Each long side of a linear stage needs closing between two end plates that stand 347 mm apart. Measured from the base's underside, the base's side offers four M3 threads at height 4 mm, 104 mm apart, with mouths countersunk to 5.2 mm; it lies 31 mm from the centreline, and the outside may reach 32 mm. Near the upper corners, posts on the end plates stand 30.9 mm from the centreline at heights 50 to 58 mm. The moving carriage passes over at height 61 mm, and its stem runs 18 mm from the centreline from height 57 mm up. Leads roll inside, and operators lean on the outside. With two to a stage, 400 are used a year.

Only 1 mm lies between base and outside limit, so the cover is 1 mm sheet. I choose stainless 304, brushed, which stands handling without paint. It is laser-cut, countersunk and bent once on standard tools.

It is 60 mm high, 1 mm under the carriage. The upper edge turns in 13 mm, which covers the inside and stiffens an edge that has no screws. The lip ends 19 mm from the centreline, 1 mm short of the stem. A length of 346.5 mm leaves 0.25 mm at each end plate.

All four screws sit along the foot. Pressed from outside, the upper corners come to rest on the posts after 0.1 mm. A countersunk M3 head is deeper than the sheet, so each hole is 5.2 mm through and countersunk to 6.72 mm outside: the head bears on the sheet, and its lower part, 4.72 mm wide there, runs free into the base's 5.2 mm mouth. The holes are symmetric about the middle, so one part fits both sides.

The part in build123d (millimetres):

```python
"""Side cover. The outer face lies in Y = 0, and the lip points to +Y."""

from build123d import *

FRONT = (0, -1, 0)


def row(count, pitch, middle=0):
    """Evenly spaced places about a middle."""
    return [middle + (k - (count - 1) / 2) * pitch for k in range(count)]


SUNK_HEAD = {2.5: 5.6, 3: 6.72}  # ISO 10642
COVER_T, COVER_R = 1, 1
SIDE_H, SIDE_L, LIP_W = 60, 346.5, 13
SIDE_SCREW_Z, SIDE_SCREWS = 4, row(4, 104)
COVER_HOLE = 5.2  # the sunk heads pass through the sheet into the base


def facing(point, way):
    """A place whose Z axis points that way."""
    return Plane(point, z_dir=way).location


def on_face(way, points):
    """Places for holes on a face that looks that way."""
    return Locations(*[facing(point, way) for point in points])


def bore(d, depth):
    Cylinder(d / 2, depth, align=(Align.CENTER, Align.CENTER, Align.MAX), mode=Mode.SUBTRACT)


def countersink(d):
    Cone(0, d / 2, d / 2, align=(Align.CENTER, Align.CENTER, Align.MAX), mode=Mode.SUBTRACT)


def profile(plane, corners):
    """A sketch through corners (a, b) or (a, b, radius)."""
    with BuildSketch(plane) as sketch:
        Polygon(*[corner[:2] for corner in corners], align=None)
        for a, b, radius in (corner for corner in corners if len(corner) == 3):
            fillet(sketch.vertices().sort_by_distance((a, b, 0))[0], radius)
    return sketch.sketch


section = [(0, 0), (COVER_T, 0), (COVER_T, SIDE_H - COVER_T, COVER_R), (LIP_W, SIDE_H - COVER_T), (LIP_W, SIDE_H),
           (0, SIDE_H, COVER_R + COVER_T)]
with BuildPart() as cover:
    extrude(profile(Plane.YZ, section), SIDE_L / 2, both=True)
    with on_face(FRONT, [(x, 0, SIDE_SCREW_Z) for x in SIDE_SCREWS]):
        bore(COVER_HOLE, COVER_T)
        countersink(SUNK_HEAD[3])

result = cover.part
```
